A hand lever that draws a power plug into its socket and locks it. Its pivot axis is the datum; "ahead" is the side where the thumb works.

- The socket has two lugs, with outer faces 42 mm apart, and takes a 3 mm pivot pin in each.
- The plug comes down from above. It has a 4 mm peg on each side, which ends 1 mm ahead of the axis and 11.8 mm above it.
- A pull on the cable must not open the lever, and it must stay shut under vibration.
- Shut stop: a pad on each side of the socket, 6.5 to 10.5 mm behind the axis, with its top 4.5 mm above it.
- Open stop: the flat lid under the socket, 6 mm below the axis, which the bridge meets after 34 degrees.
- The socket's foot reaches 23 mm ahead.
- A second lever works alongside, 51 mm from centre to centre.
- Hosed down; worked by a bare thumb.
- 6,000 a year.

Both pegs must move together, so the lever is one strip bent into a U: two cheeks joined by a bridge ahead of the socket. It is blanked from 1.2 mm stainless 420, bent soft and then hardened, because the pegs rub on its edges. Inside bends are 1.8 mm, or 1.5 times the thickness.

Each cheek has a slot, 4.7 mm wide and open to the rear, that catches a peg and pulls it down as the lever shuts. The peg comes to rest 1 mm ahead of the pivot, so an upward pull turns the lever further shut, onto its stop. A low hump in the slot's roof must be passed first, and then holds the lever against vibration.

The cheeks clear the lugs by 0.2 mm a side. The bridge's inner face is 24.8 mm ahead, 1.8 mm clear of the socket's foot. A thumb tab, 26 mm wide, leans outward at 45 degrees. Square corners and sharp blanked edges would cut the thumb, so its two free corners are rounded to 3 mm in the blank, and the blanks are tumbled, still flat and soft, until every edge is broken by about 0.2 mm. That leaves the pegs 0.8 mm of flat edge to rub on.

The part in CadQuery (millimetres):

```python
"""Latch lever."""

import math

import cadquery as cq

SOCKET_FOOT = (46, 35, 4.5)
LUG_Y = 21
LEVER_T, LEVER_R, LEVER_HUB, LEVER_FRONT, LEVER_WEB = 1.2, 1.8, 5.5, 26, (10.5, 21)
PEG_AT, PEG_D = (1, 11.8), 4  # the hybrid plug's two pegs when it is home: past the pivot, so that a pull holds the lever shut
JAW_W, JAW_BACK, JAW_DETENT = 4.7, -8.5, (-1.6, 13.4)  # the slot that takes a peg; its hump presses the plug 0.3 further into its seal, and then holds the lever
LEVER_CAM = [(-5.6, 14.8), (-1.6, 19.2), (4, 21)]
LEVER_HOOK = [(20.5, 10.5), (13, 4), (10.5, 6), (20, 14.5), (20, 17.5), (6, 17.5)]
TAB_W, TAB_Z, TAB_L, TAB_BEND, TAB_R = 26, 22, 8.5, 45, 3  # tumbling breaks all edges by about 0.2, which isn't drawn
LEVER_HOLE = 3.15
LEVER_PLAY = 0.2

LEVER_FLAT = LEVER_FRONT - LEVER_T - LEVER_R  # where the cheeks run into their bends
LEVER_IN = LUG_Y + LEVER_PLAY


def at(corners):
    """A filter for the edges that stand on these corners of the cheek."""
    return lambda e: any(math.hypot(e.Center().x - x, e.Center().z - z) < 0.01 for x, z in corners)


def lever_cheek():
    peg, roof, heel = PEG_AT[0], PEG_AT[1] + PEG_D / 2, SOCKET_FOOT[2]
    jaw = [(JAW_BACK, roof - JAW_W), (JAW_BACK, heel), (-LEVER_HUB, heel)]
    cheek = (
        cq.Workplane("XZ", origin=(0, -LEVER_IN, 0))
        .moveTo(-LEVER_HUB, 0)
        .threePointArc((0, -LEVER_HUB), (LEVER_HUB, 0))
    )
    for point in LEVER_HOOK[::-1]:
        cheek = cheek.lineTo(*point)
    cheek = (
        cheek.lineTo(LEVER_FLAT, LEVER_WEB[0])
        .lineTo(LEVER_FLAT, LEVER_WEB[1])
        .lineTo(*LEVER_CAM[2])
        .threePointArc(LEVER_CAM[1], LEVER_CAM[0])
        .lineTo(*JAW_DETENT)
        .lineTo(peg - 1, roof)
        .lineTo(peg, roof)
        .threePointArc((peg + JAW_W / 2, roof - JAW_W / 2), (peg, roof - JAW_W))
    )
    for point in jaw:
        cheek = cheek.lineTo(*point)
    return (
        cheek.close()
        .extrude(LEVER_T)
        .edges("|Y").filter(at(LEVER_HOOK)).fillet(1.2)
        .edges("|Y").filter(at(jaw)).fillet(0.8)
    )


outer = LEVER_R + LEVER_T
web = LEVER_WEB[1] - LEVER_WEB[0]

# the bridge, with its two bends
bridge = (
    cq.Workplane("XY", origin=(0, 0, LEVER_WEB[0]))
    .rect(2 * LEVER_FRONT, 2 * (LEVER_IN + LEVER_T))
    .extrude(web)
    .edges("|Z").fillet(outer)
    .cut(
        cq.Workplane("XY", origin=(0, 0, LEVER_WEB[0]))
        .rect(2 * (LEVER_FRONT - LEVER_T), 2 * LEVER_IN)
        .extrude(web)
        .edges("|Z").fillet(LEVER_R)
    )
    .intersect(
        cq.Workplane("XY", origin=(LEVER_FLAT, 0, 0))
        .box(2 * outer, 4 * LEVER_IN, 2 * LEVER_WEB[1], centered=(False, True, False))
    )
)

# thumb tab
run, rise = 1 - math.cos(math.radians(TAB_BEND)), math.sin(math.radians(TAB_BEND))
tab = (
    cq.Workplane("XZ")
    .moveTo(LEVER_FRONT, LEVER_WEB[1])
    .lineTo(LEVER_FRONT, TAB_Z)
    .tangentArcPoint((LEVER_R * run, LEVER_R * rise))
    .polarLine(TAB_L, 90 - TAB_BEND)
    .polarLine(LEVER_T, 180 - TAB_BEND)
    .polarLine(TAB_L, 270 - TAB_BEND)
    .tangentArcPoint((-outer * run, -outer * rise))
    .lineTo(LEVER_FRONT - LEVER_T, LEVER_WEB[1])
    .close()
    .extrude(TAB_W / 2, both=True)
    .edges(">>X[-2]").fillet(TAB_R)  # the tab's two free corners, for a bare thumb
)

cheek = lever_cheek()
lever = bridge.union(cheek).union(cheek.mirror("XZ")).union(tab)

result = lever.faces("<Y").workplane(origin=(0, 0, 0)).hole(LEVER_HOLE)
```
